A slow acetal cam, 7 mm wide, shifts a slide in a pool cleaner, and a follower on the slide has to roll along its edge. The follower turns on a fixed 4 mm stainless pin between two faces 8.4 mm apart, with the pin's axis 4 mm from the cam's edge. The cam's rim moves at only 2 to 3 mm/s, but the follower drops into notches and climbs out again, five times in each two-minute turn. Springs and gear teeth together press it on with up to 31 N. Pool water with fine sand reaches it, and nobody will ever grease it. We need 30,000 a year.

The pin's distance from the cam makes the roller 8 mm across. I make it 8 mm wide too: it covers the whole 7 mm cam and keeps 0.4 mm of end play between its two faces.

HDPE runs wet on steel without grease, and as a different plastic from the cam it is less likely to gall than acetal on acetal. The pressure on the pin is modest: 31 / (4 × 8) = 1 MPa. The bore is 4.2 mm, so that grit can wash through.

The mould parts at the middle of the width. Both halves and both bore pins draw from there, which leaves the outside 0.05 mm higher in radius at its centre and the bore narrowest there. Its round outside carries it over the cam's corners. The 0.5 mm bevels only take the sharp rims off its ends: with the roller centred, they lie just outside the 7 mm cam.

The part in CadQuery (millimetres):

```python
"""Cam roller."""

import math
import cadquery as cq

DRAFT = 0.6
ROLLER_D = 8
ROLLER_X = (87, 95)
ROLLER_PIN_D = 4


def lean(length, angle=DRAFT):
    return length * math.tan(math.radians(angle))


def turned(*points):
    """Revolves a half section, given as (radius, height), about the Z axis."""
    return cq.Workplane("XZ").polyline(points).close().revolve(360, (0, 0), (0, 1))


def moulded_bore(start, waist, end, d):
    """A bore whose two core pins meet at its waist."""
    return turned((0, start), (d / 2 + lean(waist - start), start), (d / 2, waist), (d / 2 + lean(end - waist), end), (0, end))


r, width = ROLLER_D / 2, ROLLER_X[1] - ROLLER_X[0]
result = turned(
    (0, 0), (r - 0.5, 0), (r - 0.05, 0.5), (r, width / 2), (r - 0.05, width - 0.5), (r - 0.5, width), (0, width)
).cut(moulded_bore(0, width / 2, width, ROLLER_PIN_D + 0.2))
```
